This fixed piece carries a crawler's wheel drive on its frame. Lengths run outward from the frame's mounting face.

- Frame: 140 H8 bore; eight M10 screws on a 160 circle reach 13 mm in.
- Motor and brake: four M10 screws on a 75.2 square, at -30. The brake housing centres in a 74 bore.
- Brake discs, 73 across with four round 9.4 ears on a 36 radius, lie between -24.5 and 9 and must not turn.
- Two taper bearings, 80 bore, with a spacer: 25 to 69.
- Face seal, 144 outside, its seat's floor at 8.
- Planet carrier: spline of 24 teeth, module 2, 25 degrees, from 23 to 42, with a 52 pilot beyond. A nut, 66 × 8, bears on a face at 19 and draws the carrier against the outer bearing's inner ring at 69, so the spindle must end short of that.
- Loads: 18.9 kN of track pull at 63; 1,415 N m on the spline.
- 600 a year.

Frame flange, bearing seat, brake drum and spline socket share one axis, so I make them one piece. Ductile iron, sand-cast round a core, gives this stepped hollow shape with little to cut away. It is turned from both ends, and the spline is broached.

The track pull bends the bearing seat most at its root: 18.9 kN × 38 mm = 720 N m, about 17 MPa on 80 mm outside and 51 inside. The spline's flanks bear about 72 MPa if all teeth share.

The flange is 182 × 18, which gives the M10 threads depth. The seal's seat is sunk into its outer face, leaving 3 mm of iron between seat and threads, and 1.5 mm at its chamfered mouth. A 92 mm shoulder stops the inner bearing.

Inside, the 74 bore ends in a ledge at 9 that backs the discs. Four round 10 mm pockets take their ears; a plain cutter makes them. A 68 mm recess behind the ledge houses the nut.

CAD program (CadQuery, mm):

```python
"""Spindle."""

import math
import cadquery as cq

LEAD = 0.5  # lead-in chamfer of small seats and shaft ends
BIG_LEAD = 1  # lead-in chamfer of large ones
SLIP = 0.03  # clearance, off the shaft, in the bearing rings that stand still
COARSE = {6: 1, 8: 1.25, 10: 1.5, 12: 1.75, 16: 2}
MOUNT_PILOT, MOUNT_CIRCLE, MOUNT_SCREWS = 140, 160, 8  # travel drive face: pilot 140 H8, 8 x M10 on 160
SPIGOT_END = -30
SPINDLE_FLANGE_D, SPINDLE_FLANGE_T = 182, 18
FACE_SEAL_D = 144
FACE_SEAL_AT = 8
SEAL_LEAD, SEAL_RAMP = 1.5, 2.6  # 30 degree lead-in of both its seats: a side, and its length
SEAL_NECK_D, SHOULDER_D = 110, 92  # the spindle inside the seal, and behind the inner bearing
HUB_TAPER_BORE, HUB_TAPER_T = 80, 20  # 32916
CONE_AT = 25
HUB_RIB_T = 4
HUB_RIB_AT = CONE_AT + HUB_TAPER_T
CARRIER_AT = HUB_RIB_AT + HUB_RIB_T + HUB_TAPER_T  # the carrier bears on the outer cone
SPINDLE_END = CARRIER_AT - 2
NUT_D = 66
NUT_T = 8
NUT_AT = 11
NUT_SEAT = NUT_AT + NUT_T
SPLINE_PLAY = 0.04
SPLINE_COUNT, SPLINE_MODULE, SPLINE_ANGLE = 24, 2, 25  # side fit; 25 degrees suit a stock hob
STUB_NECK_AT = 42
STUB_PILOT_D = 52
TIE_SQUARE = 75.2
DISC_BORE, DISC_LEDGE = 74, NUT_AT - 2  # the discs lie inside the spindle
EAR_D, EAR_R, EARS = 10, 36, 4


def turned(points):
    """A turned piece, from half its section as (radius, height), revolved about Z."""
    return cq.Workplane("XZ").polyline(points).close().revolve(360, (0, 0, 0), (0, 1, 0))


def radius_of(modules=0):
    """The radius that lies so many modules outside the spline's pitch line."""
    return SPLINE_MODULE * (SPLINE_COUNT / 2 + modules)


def flank_angle(r):
    """Degrees from the middle of an involute tooth space to its flank at radius r."""
    alpha = math.radians(SPLINE_ANGLE)
    roll = math.acos(min(1, radius_of() * math.cos(alpha) / r))
    half = (math.pi / 2 + SPLINE_PLAY / SPLINE_MODULE) / SPLINE_COUNT
    return math.degrees(half + math.tan(alpha) - alpha - math.tan(roll) + roll)


def polar(r, degrees):
    return r * math.cos(math.radians(degrees)), r * math.sin(math.radians(degrees))


SPLINE_MINOR = -0.45
SPLINE_MAJOR = 0.75


def inner_spline(z, length):
    """The hole of an inner spline, with a tooth space on +X, running up from z."""
    root_r, tip_r = radius_of(SPLINE_MINOR), radius_of(SPLINE_MAJOR)
    mid_r = (root_r + tip_r) / 2
    foot, mid, land = [flank_angle(r) for r in (root_r, mid_r, tip_r)]
    step = 360 / SPLINE_COUNT
    outline = cq.Workplane("XY", origin=(0, 0, z)).moveTo(*polar(root_r, -foot))
    for k in range(SPLINE_COUNT):
        a = k * step
        outline = (
            outline.threePointArc(polar(mid_r, a - mid), polar(tip_r, a - land))
            .threePointArc(polar(tip_r, a), polar(tip_r, a + land))
            .threePointArc(polar(mid_r, a + mid), polar(root_r, a + foot))
            .threePointArc(polar(root_r, a + step / 2), polar(root_r, a + step - foot))
        )
    return outline.close().extrude(length)


def tapped_hole(d, depth):
    """A thread at its major diameter, over a core hole that runs three pitches deeper; it runs up from z = 0."""
    pitch = COARSE[d]
    core_d, core_depth = d - pitch, depth + 3 * pitch
    return turned([(0, 0), (d / 2, 0), (d / 2, depth), (core_d / 2, depth),
                   (core_d / 2, core_depth), (0, core_depth + 0.18 * core_d)])


PILOT_PLAY = 0.1  # off the shaft, on the diameter
SPIGOT_R, CONE_SEAT_R, STUB_MINOR_R = (MOUNT_PILOT - PILOT_PLAY) / 2, (HUB_TAPER_BORE - SLIP) / 2, radius_of(SPLINE_MINOR)
SPINDLE_INBOARD = [(SPIGOT_R - BIG_LEAD, SPIGOT_END), (SPIGOT_R, SPIGOT_END + BIG_LEAD), (SPIGOT_R, 0),
                   (SPINDLE_FLANGE_D / 2 - BIG_LEAD, 0), (SPINDLE_FLANGE_D / 2, BIG_LEAD)]
SPINDLE_OUTBOARD = [(CONE_SEAT_R - BIG_LEAD, SPINDLE_END), (CONE_SEAT_R, SPINDLE_END - 2), (CONE_SEAT_R, CONE_AT), (SHOULDER_D / 2, CONE_AT),
                    (SHOULDER_D / 2, SPINDLE_FLANGE_T), (SPINDLE_FLANGE_D / 2 - BIG_LEAD, SPINDLE_FLANGE_T), (SPINDLE_FLANGE_D / 2, SPINDLE_FLANGE_T - BIG_LEAD)]
SPINDLE_BRAKE_BORE = [(DISC_BORE / 2 + LEAD, SPIGOT_END), (DISC_BORE / 2, SPIGOT_END + LEAD), (DISC_BORE / 2, DISC_LEDGE),
                      (NUT_D / 2 + 1, DISC_LEDGE), (NUT_D / 2 + 1, NUT_SEAT), (STUB_MINOR_R, NUT_SEAT)]
SPINDLE_NOSE_BORE = [(STUB_PILOT_D / 2 + BIG_LEAD, SPINDLE_END), (STUB_PILOT_D / 2, SPINDLE_END - BIG_LEAD),
                     (STUB_PILOT_D / 2, STUB_NECK_AT + 3), (STUB_MINOR_R, STUB_NECK_AT)]
SEAL_SEAT = [(SEAL_NECK_D / 2, SPINDLE_FLANGE_T), (SEAL_NECK_D / 2, FACE_SEAL_AT), (FACE_SEAL_D / 2, FACE_SEAL_AT),
             (FACE_SEAL_D / 2, SPINDLE_FLANGE_T - SEAL_RAMP), (FACE_SEAL_D / 2 + SEAL_LEAD, SPINDLE_FLANGE_T)]
TIE_THREAD_L = 21

spindle = turned(SPINDLE_INBOARD + SPINDLE_OUTBOARD[::-1] + SPINDLE_NOSE_BORE + SPINDLE_BRAKE_BORE[::-1])
spindle = spindle.cut(turned(SEAL_SEAT))
spindle = spindle.cut(inner_spline(NUT_SEAT, SPINDLE_END - NUT_SEAT))

mount_holes = (
    cq.Workplane("XY")
    .polarArray(MOUNT_CIRCLE / 2, 0, 360, MOUNT_SCREWS)
    .circle(10 / 2)  # M10
    .extrude(SPINDLE_FLANGE_T)
)
spindle = spindle.cut(mount_holes)

inboard_face = cq.Workplane("XY", origin=(0, 0, SPIGOT_END))
ears = (  # these keep the brake's steel discs from turning
    inboard_face.polarArray(EAR_R, 0, 360, EARS)
    .circle(EAR_D / 2)
    .extrude(DISC_LEDGE - SPIGOT_END)
)
spindle = spindle.cut(ears)

tie_hole = tapped_hole(10, TIE_THREAD_L).val()
tie_holes = inboard_face.rarray(TIE_SQUARE, TIE_SQUARE, 2, 2).eachpoint(lambda loc: tie_hole.moved(loc), True)
spindle = spindle.cut(tie_holes)

result = spindle
```
